This is the spinning cup of a drone's outrunner motor: it joins magnets, shaft and propeller and turns at up to 6,300 rpm with 3 N m and 117 N of thrust. Heights count from the top of the upper bearing's inner ring, on which it sits. That ring is 13.8 mm across; the outer ring and the 30 mm tower round it stand still and end at 0 mm too. A magnet ring, 73 mm outside and 108 g, is bonded in from −17 to 0 mm. The windings below reach +1.6 mm, between 19 and 29 mm radius, and need cooling air. The fixed motor base, 77 mm across, ends at −19 mm. The shaft is 10.04 mm where it is pressed in, with a 13 mm head that rests on the cup's top. The propeller hub stands on the same top face, with four M3 screws at (±5.5, ±11.5) mm. Spray and rinsing water reach it. The yearly need is 12,000.

A cup with air vents, made 12,000 times a year, is a die casting. The fits are then turned, since a casting alone would not run true at 6,300 rpm. The magnet ring can still sit 0.03 mm off centre in its bond, which makes 0.03 × 108 = 3.2 g mm, and G6.3 allows about 2. So each cup is balanced together with its shaft and magnets, by putty on the light side, inside the cup above the ring.

The outside is 77 mm, flush with the base, and the skirt ends 1 mm above it. The magnet seat is 73.06 mm, which leaves a bond line and a wall of about 2 mm. If the skirt alone held the magnets, their pull of 0.108 × 660² × 0.035 = 1.6 kN round the ring would make about 260 N of hoop tension, or some 8 MPa.

The top face lies at +8 mm. Its 2.6 mm web clears the windings by 3.8 mm, and a thicker hub in the middle gives the shaft a bore 8 mm long and the M3 threads their depth. The 10 mm bore grips the shaft by 0.04 mm.

Six vents between 20 and 33 mm radius let air through over the windings, with spokes between them for the torque. It is painted against spray.

The model, in CadQuery:

```python
"""Bell. The rotor's cup: six vents in its top, a seat for the magnet ring, and a hub for shaft and propeller. With stock: as cast. The top of the bearing's inner ring, 0 mm in the brief, is at z = 33 here."""

import math
import cadquery as cq

ARM_ANGLES = (0, 60, 120, 180, 240, 300)
TOWER_TOP = 33
SHAFT_D = 10
BELL_D, BELL_BOTTOM, BELL_TOP, YOKE_D, YOKE_TOP = 77, 15, 41, 73, 33
HUB_SCREWS = [(x, y) for x in (-5.5, 5.5) for y in (-11.5, 11.5)]


def sin(a): return math.sin(math.radians(a))


def cos(a): return math.cos(math.radians(a))


def polar(r, a): return (r * cos(a), r * sin(a))


BELL_HUB_Z, BELL_WEB_Z = 35.5, 38.4
stock = 0

r, yoke, bore, s, lean = BELL_D / 2, YOKE_D / 2 + 0.03, SHAFT_D / 2, stock, 0.6 * bool(stock)
skirt = [(r + s + lean, BELL_BOTTOM), (r + s, BELL_TOP + s)] if stock else [(r - 0.4, BELL_BOTTOM), (r, BELL_BOTTOM + 0.4), (r, BELL_TOP - 3.6), (r - 0.4, BELL_TOP - 3.2), (r, BELL_TOP - 2), (r, BELL_TOP - 0.6), (r - 0.6, BELL_TOP)]
centre = [(bore - 0.5, BELL_TOP + s), (bore - 1, TOWER_TOP - s)] if stock else [(bore + 0.4, BELL_TOP), (bore, BELL_TOP - 0.4), (bore, TOWER_TOP)]
profile = [*skirt, *centre, (6.5, TOWER_TOP - s), (7.6, BELL_HUB_Z), (16.5, BELL_HUB_Z), (18, BELL_WEB_Z), (yoke - 2.5, BELL_WEB_Z), (yoke - 1.5, YOKE_TOP - s),
           (yoke - s - lean, YOKE_TOP - s), *([(yoke - s, BELL_BOTTOM)] if stock else [(yoke, BELL_BOTTOM + 0.4), (yoke + 0.4, BELL_BOTTOM)])]
part = cq.Workplane("XZ").polyline(profile).close().revolve(360, (0, 0), (0, 1))

corners = [polar(21, 12), polar(32.5, 8), polar(33, 30), polar(32.5, 52), polar(21, 48)]
outline = cq.Sketch().polygon([*corners, corners[0]]).vertices().fillet(2)
vent = cq.Workplane("XY", origin=(0, 0, BELL_WEB_Z - 0.1)).placeSketch(outline).extrude(4, taper=-3)
for a in ARM_ANGLES:
    part = part.cut(vent.rotate((0, 0, 0), (0, 0, 1), a))

if not stock:
    part = part.cut(cq.Workplane("XY", origin=(0, 0, BELL_TOP)).pushPoints(HUB_SCREWS).circle(3 / 2).extrude(-8))

result = part
```
